The front half of a toy robot's torso shows an instrument chest and closes round a clockwork that reaches 13.5 mm ahead of the seam and 42.9 mm above the underside. Measured from the middle of the underside at the seam, the back half has an inside outline of 35.1 × 44.1 mm, its upper corners cut off by 3 and its lower ones by 2, and it laps over this piece behind the seam; a 1.5 mm rod crosses at the seam 38 up, a 4.6 mm key enters the right side 2.5 behind the seam and 13.5 up, four head tabs 2.2 wide come down at ±6.7, 9.2 ahead and ±9.6, 2 ahead, and legs and a motor pan fill an underside zone 26.6 wide and 10.7 forward. Washers 0.3 thick with a 2.9 × 0.55 mm slot lie on the shoulder corners, the pan's floor, its outer face 1.85 below the underside, has a 3.1 mm slot 9.2 ahead, and 50,000 are needed a year.

A thin, decorated box half is a drawing job, so I take 0.22 mm DC01 steel, drawn in two steps, restruck, trimmed and painted. The shell measures 35 × 44 mm and is 14 mm deep, and its rim runs 1.2 mm past the seam as a seat for the back half. Bevels 3 mm wide round the face and 1.5 mm radii ease the draw.

The chest carries a large frame raised 0.5 mm, and a rectangular and a round one raised 0.4 mm. They border the printed dials.

Everything that crosses the seam gets an open notch, so the half can close over rod and key hole from the front. The underside opening is 28 mm wide and reaches 11 mm forward. Three tabs hold the piece without screws: one at each shoulder for the washers, and one 2.8 mm wide that goes through the pan's slot and wraps round its end.

The part in FreeCAD (millimetres):

```python
"""Torso front. The origin is the middle of the underside at the seam; -y is ahead, +x the robot's left.
TORSO_Z, ROD_Z and the second value of ARBOR_AT are heights above the ground, with the robot standing."""

import math
import FreeCAD as App
import Part
from FreeCAD import Vector

TIN = 0.22  # sheet thickness
LAP, LAP_GAP = 1.2, 0.05  # each back half laps over its front half
BACK = TIN + LAP_GAP  # how much larger a back half is
TAB_W = 2.2
TAB_R = 0.15
SLOT_W, SLOT_EXTRA = 0.5, 0.3  # its slot: width, and length beyond the tab's
SEAM_TAB_W, SEAM_FOLD, SEAM_RELIEF = 2.6, 2.5, 0.2  # at a seam a tab of each half goes through one washer, and the two are spread
WASHER_T = 0.3
RUN_ON = 7  # the forms of the shells run on past the seam, where the rim is trimmed
PLAY = 0.1
TORSO_Z, TORSO_W, TORSO_H, TORSO_D = 24, 35, 44, 14  # underside, width, height, depth of one half
CORNER_CUT, HIP_CUT = 3, 2  # the upper and the lower corners are cut off
BEVEL, BEVEL_DEEP, BELLY_DEEP, TORSO_R = 3, 3.5, 2.5, 1.5
PANEL_BEAD, GAUGE_BEAD = (2.1, 0.5), (1.5, 0.4)  # raised instrument frames: width, height
PANEL, METER = (0, 15, 27, 22.6, 3.4), (-7.1, 33, 14.2, 10.2, 2.2)  # x, z, width, height, corner
DIAL = (6.9, 33.3, 11.2)  # x, z, diameter
HATCH_W, HATCH_Y = 28, -11  # opening for the legs and the motor pan
KEY_HOLE = 5.6
NECK_W = 19.4
NECK_D = 9.3
NECK_TAB_X = 6.7
NECK_TAB_Y = -2
ROD_Z = 62
ROD_D = 1.5
ARBOR_AT = (2.5, 37.5)
FRAME_FOOT = -13.2
PAN_H, PAN_R, PAN_GAP, PAN_TAB_W, PAN_WRAP = 2.1, 1.2, 0.3, 2.8, 90


def polar(r, degrees, centre=(0, 0)):
    return centre[0] + r * math.cos(math.radians(degrees)), centre[1] + r * math.sin(math.radians(degrees))


PAN_Z = ARBOR_AT[1] + FRAME_FOOT - TORSO_Z - PLAY / 2


def outline(corners, place):
    """A closed wire through corners (u, v) or (u, v, radius)."""
    points = [place.multVec(Vector(c[0], c[1], 0)) for c in corners]
    ends, edges = [], []
    for k, corner in enumerate(corners):
        way_in = (points[k] - points[k - 1]).normalize()
        way_out = (points[(k + 1) % len(points)] - points[k]).normalize()
        radius = corner[2] if len(corner) > 2 else 0
        half_turn = way_in.getAngle(way_out) / 2
        reach = radius * math.tan(half_turn)
        middle = points[k] + (way_out - way_in).normalize() * (radius / math.cos(half_turn) - radius)
        ends.append((points[k] - way_in * reach, middle, points[k] + way_out * reach))
    for (_, _, last), (start, middle, end) in zip([ends[-1], *ends], ends):
        edges.append(Part.LineSegment(last, start).toShape())
        if (end - start).Length > 1e-6:
            edges.append(Part.Arc(start, middle, end).toShape())
    return Part.Wire(edges)


def both_sides(half):
    """The corners of one half, and their mirror images about u = 0."""
    return [*half, *[(-c[0], *c[1:]) for c in reversed(half)]]


def ribbon(steps, t, start, place):
    """The edge view of a strip: each step is a straight length, or (angle, inside radius)."""
    def spot(p):
        return place.multVec(Vector(p[0], p[1], 0))

    def line(a, b):
        return Part.LineSegment(spot(a), spot(b)).toShape()

    at, heading = start, 0
    edges = {90: [], -90: []}  # left and right of the way
    first = line(polar(t / 2, 90, at), polar(t / 2, -90, at))
    for step in steps:
        if isinstance(step, tuple):
            angle, radius = step
            side = 90 if angle > 0 else -90
            centre = polar(radius + t / 2, heading + side, at)
            for r, where in ((radius, side), (radius + t, -side)):
                arc = Part.Arc(*[spot(polar(r, heading - side + angle * k / 2, centre)) for k in range(3)])
                edges[where].append(arc.toShape())
            heading += angle
            at = polar(radius + t / 2, heading - side, centre)
        else:
            end = polar(step, heading, at)
            for side in (90, -90):
                edges[side].append(line(polar(t / 2, heading + side, at), polar(t / 2, heading + side, end)))
            at = end
    last = line(polar(t / 2, heading - 90, at), polar(t / 2, heading + 90, at))
    return Part.Face(Part.Wire([first, *edges[-90], last, *reversed(edges[90])]))


def tab(at, way, toward, steps, width, tip=0):
    """A tin tab that leaves a rim along way; its bends turn toward, and tip is the radius of its corners."""
    across = way.cross(toward)
    place = App.Placement(at - across * (width / 2), App.Rotation(way, toward, across))
    strip = ribbon([0.3, *steps], TIN, (-0.3, 0), place).extrude(across * width)
    if tip:
        corners = [e for e in strip.Edges if abs(e.Length - TIN) < 1e-6]
        corners.sort(key=lambda e: (e.CenterOfMass - at).Length)
        strip = strip.makeFillet(tip, corners[-2:])
    return strip


# a punch goes along an axis; its corners (u, v, radius) are on the next two axes
NEXT_AXES = {
    "X": App.Rotation(Vector(0, 1, 0), Vector(0, 0, 1), Vector(1, 0, 0)),
    "Z": App.Rotation(),
}


def oblong(u, v, du, dv, radius=0.1):
    return [(u + i * du / 2, v + j * dv / 2, radius) for i, j in ((-1, -1), (1, -1), (1, 1), (-1, 1))]


def punched(axis, corners, span):
    along = Vector(1, 0, 0) if axis == "X" else Vector(0, 0, 1)
    place = App.Placement(along * span[0], NEXT_AXES[axis])
    return Part.Face(outline(corners, place)).extrude(along * (span[1] - span[0]))


def pillow(corners, front, back, bevels, radius, grow):
    """A prism along y through (x, z) corners, bevelled by planes (point, normal), with all edges rounded; grow offsets it."""
    core = Part.makeBox(TORSO_W, back - front - 2 * radius, TORSO_H, Vector(-TORSO_W / 2, front + radius, 0))
    sides = [(Vector(x0, 0, z0), Vector(z1 - z0, 0, x0 - x1).normalize())
             for (x0, z0), (x1, z1) in zip(corners, corners[1:] + corners[:1])]
    for point, normal in sides + bevels:
        beyond = Part.makeBox(200, 200, 100, Vector(-100, -100, 0))
        beyond.Placement = App.Placement(point - normal * radius, App.Rotation(Vector(0, 0, 1), normal))
        core = core.cut(beyond)
    return Part.makeSolid(core.Solids[0].makeOffsetShape(radius + grow, 0.0001, inter=True, join=0))


def crown(width, height):
    """Radius of the arc that rises by height over width."""
    return (width**2 / 4 + height**2) / (2 * height)


def frame_bead(x, z, w, h, corner, face, width, height, grow):
    """A round rib in the shape of a frame, raised from the face at y = -face."""
    radius = crown(width, height)
    place = App.Placement(Vector(0, -(face + height - radius), 0), App.Rotation(Vector(1, 0, 0), 90))
    path = outline(oblong(x, z, w - width, h - width, max(corner - width / 2, radius + 0.05)), place)
    side = path.Edges[0]  # upright
    profile = Part.Circle(side.valueAt(side.FirstParameter), Vector(0, 0, 1), radius + grow).toShape()
    return path.makePipeShell([Part.Wire([profile])], True, False)


def ring_bead(x, z, d, face, width, height, grow):
    radius = crown(width, height)
    return Part.makeTorus((d - width) / 2, radius + grow, Vector(x, -(face + height - radius), z), Vector(0, -1, 0))


def corner_seats(corners, grow):
    """The middle and the outward normal of a cut-off corner, on both sides."""
    (x0, z0), (x1, z1) = corners
    normal = Vector(z1 - z0, 0, x0 - x1).normalize()
    middle = Vector((x0 + x1) / 2, 0, (z0 + z1) / 2) + normal * grow
    return [(Vector(s * middle.x, 0, middle.z), Vector(s * normal.x, 0, normal.z)) for s in (1, -1)]


SEAM_ROOT = TAB_R + TIN + 0.01  # a seam tab turns out so far from the seam


def seam_tabs(corners):
    """They stand out from the rim, and are folded back over the washer."""
    steps = [(90, TAB_R), BACK + WASHER_T - 2 * TAB_R, (90, TAB_R), SEAM_FOLD]
    return [tab(at - Vector(0, SEAM_ROOT, 0), Vector(0, 1, 0), normal, steps, SEAM_TAB_W, 1.2)
            for at, normal in corner_seats(corners, -TIN / 2)]


def seam_notches(corners):
    """The rim is cut back to the root of each tab."""
    notches = []
    for at, normal in corner_seats(corners, 0):
        box = Part.makeBox(2 * LAP, SEAM_TAB_W + 2 * SEAM_RELIEF, 2, Vector(-LAP, -SEAM_TAB_W / 2 - SEAM_RELIEF, -1))
        ahead = Vector(0, 1, 0)
        place = App.Placement(at + Vector(0, LAP - SEAM_ROOT, 0), App.Rotation(ahead, normal.cross(ahead), normal))
        notches.append(box.transformed(place.toMatrix()))
    return notches


HIP = [(TORSO_W / 2 - HIP_CUT, 0), (TORSO_W / 2, HIP_CUT)]
SHOULDER_CORNER = [(TORSO_W / 2, TORSO_H - CORNER_CUT), (TORSO_W / 2 - CORNER_CUT, TORSO_H)]


def torso_block(grow):
    """Front half of the bevelled box."""
    corners, bevels = both_sides(HIP + SHOULDER_CORNER), []
    for (x0, z0), (x1, z1) in zip(corners, corners[1:] + corners[:1]):
        deep = BELLY_DEEP if z0 == z1 == 0 else BEVEL_DEEP
        normal = Vector(z1 - z0, 0, x0 - x1).normalize() * deep + Vector(0, -BEVEL, 0)
        bevels.append((Vector(x0, deep - TORSO_D, z0), normal.normalize()))
    return pillow(corners, -TORSO_D, RUN_ON + 2 * TORSO_R, bevels, TORSO_R, grow)


def torso_front_form(grow):
    return torso_block(grow).multiFuse([
        frame_bead(*PANEL, TORSO_D, *PANEL_BEAD, grow),
        frame_bead(*METER, TORSO_D, *GAUGE_BEAD, grow),
        ring_bead(*DIAL, TORSO_D, *GAUGE_BEAD, grow),
    ])


def notch(end, width, radius, middle=0):
    """Corners (y, across) of a notch that runs from the rim to y = end."""
    rim = LAP + 0.2
    return [(rim, middle - width / 2), (end, middle - width / 2, radius), (end, middle + width / 2, radius), (rim, middle + width / 2)]


def rod_notches():
    return punched("X", notch(-(ROD_D / 2 + PLAY), ROD_D + 2 * PLAY, 0.8, ROD_Z - TORSO_Z), (-TORSO_W, TORSO_W))


def hatch(width, radius, middle=0):
    return punched("Z", [(x, y, *rest) for y, x, *rest in notch(HATCH_Y, width, radius, middle)], (-1, 2))


def torso_openings():
    """The hatch underneath, on each side of the pan's tab, and the key hole in the right side."""
    return [*[hatch((HATCH_W - PAN_TAB_W) / 2, 0.5, s * (HATCH_W + PAN_TAB_W) / 4) for s in (1, -1)],
            punched("X", notch(ARBOR_AT[0] - KEY_HOLE / 2, KEY_HOLE, 1.5, ARBOR_AT[1] - TORSO_Z), (-TORSO_W / 2 - 1, 1 - TORSO_W / 2))]


NECK_TABS = [place for s in (1, -1) for place in (((s * NECK_TAB_X, TIN / 2 - NECK_D), (0, 1)), ((s * (NECK_W - TIN) / 2, NECK_TAB_Y), (s, 0)))]  # place, and the way it is folded
TORSO_FRONT_CUTS = [
    *torso_openings(),
    *[punched("Z", oblong(*at, *(TAB_W + SLOT_EXTRA, SLOT_W)[::1 if dy else -1]), (TORSO_H - 1, TORSO_H + 1)) for at, (_, dy) in NECK_TABS],
]


def belly_tab():
    """It leaves the hatch's edge, runs down through the floor of the motor pan, and is wrapped up round its end; so the pan ties both halves."""
    z, bend = TIN / 2, TAB_R + TIN / 2
    steps = [PAN_GAP + PAN_R, (90, TAB_R), z - bend - (PAN_Z - PAN_H + TAB_R), (90, TAB_R), (PAN_WRAP, PAN_R)]
    return tab(Vector(0, HATCH_Y, z), Vector(0, 1, 0), Vector(0, 0, -1), steps, PAN_TAB_W)


def torso_tabs():
    return [*seam_tabs(SHOULDER_CORNER), belly_tab()]


shell = torso_front_form(0).cut(torso_front_form(-TIN))
shell = shell.cut(Part.makeBox(2 * TORSO_W, 2 * RUN_ON, 2 * TORSO_H, Vector(-TORSO_W, LAP, -TORSO_H / 2)))
shell = shell.cut([*TORSO_FRONT_CUTS, hatch(PAN_TAB_W, 0), *seam_notches(SHOULDER_CORNER), rod_notches()])
shell = shell.fuse(torso_tabs())

result = shell.removeSplitter()
Part.show(result)
```
